- Cools a drone's downward lamp: 15 W for a minute and a half, until its thermistor dims it, then 10 W steadily, in air up to 50 °C.
- Datum: centre of the body's flat belly, z 0, y to the rear.
- Belly: 1.4 thick, central hole 11.55; three 1.7 mm screws on radius 17 at 90, 210 and 330° from x. A moulding pad 4.4 across hangs 0.8 down at (0, 9.4). Rain drains at (±23.1, ±3.7).
- Lamp board below: 43 across, on the same screws, over a 0.5 silicone pad to be squeezed to 0.4. Its connector, 6.6 x 3.2, passes up through the centre and must stay dry.
- Dome over the lamp: rim 49.6 across, foam gasket 51 x 45, two M2 screws at (0, ±29.2). It shuts off the air below.
- Leg pads leave 29.8 between them behind the dome; free air lies there, stirred by the rotors.
- 10,000 a year, as light as it can be.

With the belly above and the dome below, a plain disc would have only its edge in the air. So the disc, 53.4 mm across, runs on to the rear as a tail 29.4 mm wide, between the leg pads, with seven fins 11 mm deep. Gaps of 2.1 mm at their roots let air through.

Die casting in A380 gives fins, pillars and spigot in one shot; only the dome's two threads are drilled and tapped. The metal is about 7.9 cm³, or 21 g and 20 J/K, so 15 W for a minute and a half warms it by 68 K without any cooling, to 118 °C in the hottest air. Both this and the steady 10 W are to be tested.

The web is 1.6 mm thick, which leaves 1.4 mm under the belly for the moulding pad. Twenty slots in the rim let air and drained rain out; the tail half closes the four at the rear. The central spigot places the sink and rises 1.4 mm above the body's floor, so water there cannot reach the connector. Three pips 0.4 mm high set the pad's squeeze.

CAD program (build123d, mm):

```python
"""Heat sink. The belly's underside lies at z = -28 here, not at z = 0; x and y are the brief's."""

import math
from build123d import *

DRAFT = 1
M2 = 2
BELLY = -28
SINK_D, SINK_H, SINK_WEB, SINK_RIM, SINK_SLOTS = 53.4, 3, 1.6, 43, 20
SINK_Z = BELLY - SINK_H
SINK_SPIGOT, SINK_SPIGOT_H = 11.4, 2.8  # locates the sink and keeps water from the lamp's connector
TAIL_W, TAIL_END, TAIL_T = 29.4, 48.4, 2.4  # finned tail behind the dome, in the air between the rear rotors
FINS, FIN_PITCH, FIN_T, FIN_H, FIN_L, FIN_Y = 7, 4.25, 2.1, 11, 14, 40.6
GASKET_D = 51
GASKET_BORE = 45
GASKET_SEAT = 0.4
HEADER_HOLE = 9
PIP_D = 4.6
PIP_H = 0.4
LAMP_SCREW_R, LAMP_SCREW_ANGLES = 17, (90, 210, 330)
EAR_Y = 29.2
EAR_D = 6


def polar(r, angle, about=(0, 0)):
    return about[0] + r * math.cos(math.radians(angle)), about[1] + r * math.sin(math.radians(angle))


def lean(height, angle=DRAFT):
    return abs(height) * math.tan(math.radians(angle))


def level(z):
    return Plane.XY.offset(z)


def pin(d, z0, z1, draft=0):
    """A round post or hole on the z axis, d across at z0 and narrowing toward z1."""
    start = Plane((0, 0, z0), z_dir=(0, 0, z1 - z0))
    if draft:
        return Solid.make_cone(d / 2, d / 2 - lean(z1 - z0, draft), abs(z1 - z0), start)
    return Solid.make_cylinder(d / 2, abs(z1 - z0), start)


def tapered(w, l, r, y, z0, z1, draft, inset=0):
    """A rounded block centred on y, w by l at z0 and narrowing toward z1."""
    with BuildPart() as body:
        for z, less in ((z0, inset), (z1, inset + lean(z1 - z0, draft))):
            with BuildSketch(level(z)), Locations((0, y)):
                RectangleRounded(w - 2 * less, l - 2 * less, r - less)
        loft(ruled=True)
    return body.part


def bar(a, b, width):
    """A flat bar with round ends, from a to b."""
    with BuildSketch() as sketch:
        SlotCenterPoint(((a[0] + b[0]) / 2, (a[1] + b[1]) / 2), b, width)
    return sketch.sketch


LAMP_SCREWS = [polar(LAMP_SCREW_R, a) for a in LAMP_SCREW_ANGLES]
EARS = [(0, -EAR_Y), (0, EAR_Y)]
drilled = True

web_top = SINK_Z + SINK_WEB
with BuildPart() as sink:
    add(pin(SINK_D, SINK_Z, BELLY, 3))
    for ear in EARS:
        extrude(level(SINK_Z) * bar((0, ear[1] * 0.85), ear, EAR_D), SINK_H, taper=3)
    add(pin(SINK_RIM, BELLY, web_top, 8), mode=Mode.SUBTRACT)
    with PolarLocations(SINK_D / 2 - 2.5, SINK_SLOTS, 180 / SINK_SLOTS):  # air slots between the ribs
        add(tapered(8, 2.2, 0.6, 0, BELLY, web_top + 0.2, 8), mode=Mode.SUBTRACT)
    start = SINK_RIM / 2 + 0.5
    add(tapered(TAIL_W, TAIL_END - start, 1, (TAIL_END + start) / 2, SINK_Z, SINK_Z + TAIL_T, 3))
    with GridLocations(FIN_PITCH, 0, FINS, 1):
        add(tapered(FIN_T, FIN_L, 0.9, FIN_Y, SINK_Z, SINK_Z - FIN_H, 2.3))
    fillet([edge for wire in sink.faces().filter_by(Plane.XY).sort_by(SortBy.AREA)[-1].inner_wires() for edge in wire.edges()], 0.5)
    with Locations(*LAMP_SCREWS):
        add(pin(6, web_top, BELLY, 5))
        add(pin(PIP_D, SINK_Z, SINK_Z - PIP_H, 5))
        add(pin(2.6, SINK_Z - PIP_H, BELLY, 3), mode=Mode.SUBTRACT)
    add(pin(HEADER_HOLE + 4, web_top, BELLY, 5))
    add(pin(SINK_SPIGOT, BELLY, BELLY + SINK_SPIGOT_H, 3))
    add(pin(HEADER_HOLE, SINK_Z, BELLY + SINK_SPIGOT_H, 3), mode=Mode.SUBTRACT)
    with BuildSketch(level(SINK_Z)):
        Circle(GASKET_D / 2 + 0.2)
        Circle(GASKET_BORE / 2 - 0.2, mode=Mode.SUBTRACT)
    extrude(amount=GASKET_SEAT, mode=Mode.SUBTRACT)
    if drilled:
        with Locations(*EARS):
            Hole(M2 / 2)

result = sink.part
```
